An electronics box of thin aluminium sheet needs a firm front edge for its lid. One a year.

- The box is 370 x 144 mm outside, with walls of 1.2 mm 5052. This part sits watertight on the front edges of all four walls and must not stick out beyond them.
- A flat lid of the same outline closes on 1.5 mm foam, which is to be pressed to 1 mm all round.
- The lid is held by M4 screws in closed blind rivet nuts. These need 6 mm holes, have 9 mm heads and grip 0.5 to 3 mm of sheet.
- A circuit board of 140 x 110 mm goes in through the front in one piece.
- The box stands in spray, and the lid comes off for every fuse.

The walls' 1.2 mm edges can neither hold a screw nor carry a seal. A flat frame on top of them does both. It is laser cut in one piece from 2 mm 5052, the same alloy as the box, so it welds to it without trouble. It is thicker than the walls, to stay flat between screws, and within the rivet nuts' grip.

The frame is 15 mm wide all round. That leaves an opening of 340 x 114 mm, through which the 110 mm board passes with 2 mm on each side. A wider frame would soon stop it.

Eight 6 mm holes lie on the middle of the frame, four along each long side at 118 mm spacing. Each keeps 4.5 mm of metal to both edges, and the foam has just under 3 mm left beside each 9 mm nut head. The short sides need no screws between their corners, which are 129 mm apart.

CAD program (CadQuery, mm):

```python
"""Box rim."""

import cadquery as cq

SIDES = (-1, 1)  # the two long sides, at -y and +y
RIVET_NUT = (6, 9, 15)  # closed M4 rivet nut: hole, head, length
BOX = (370, 144, 72)
BOX_RIM = (15, 2)
BOX_SCREWS = [((BOX[0] - BOX_RIM[0]) * (i / 3 - 0.5), j * (BOX[1] - BOX_RIM[0]) / 2) for j in SIDES for i in range(4)]
thickness = BOX_RIM[1]
hole = RIVET_NUT[0]
opening = True

plate = cq.Workplane("XY").box(BOX[0], BOX[1], thickness, centered=(True, True, False))
if opening:
    plate = plate.cut(
        cq.Workplane("XY")
        .rect(BOX[0] - 2 * BOX_RIM[0], BOX[1] - 2 * BOX_RIM[0])
        .extrude(thickness)
        .edges("|Z")
        .fillet(2)
    )
plate = plate.faces(">Z").workplane(origin=(0, 0, 0)).pushPoints(BOX_SCREWS).hole(hole)

result = plate
```
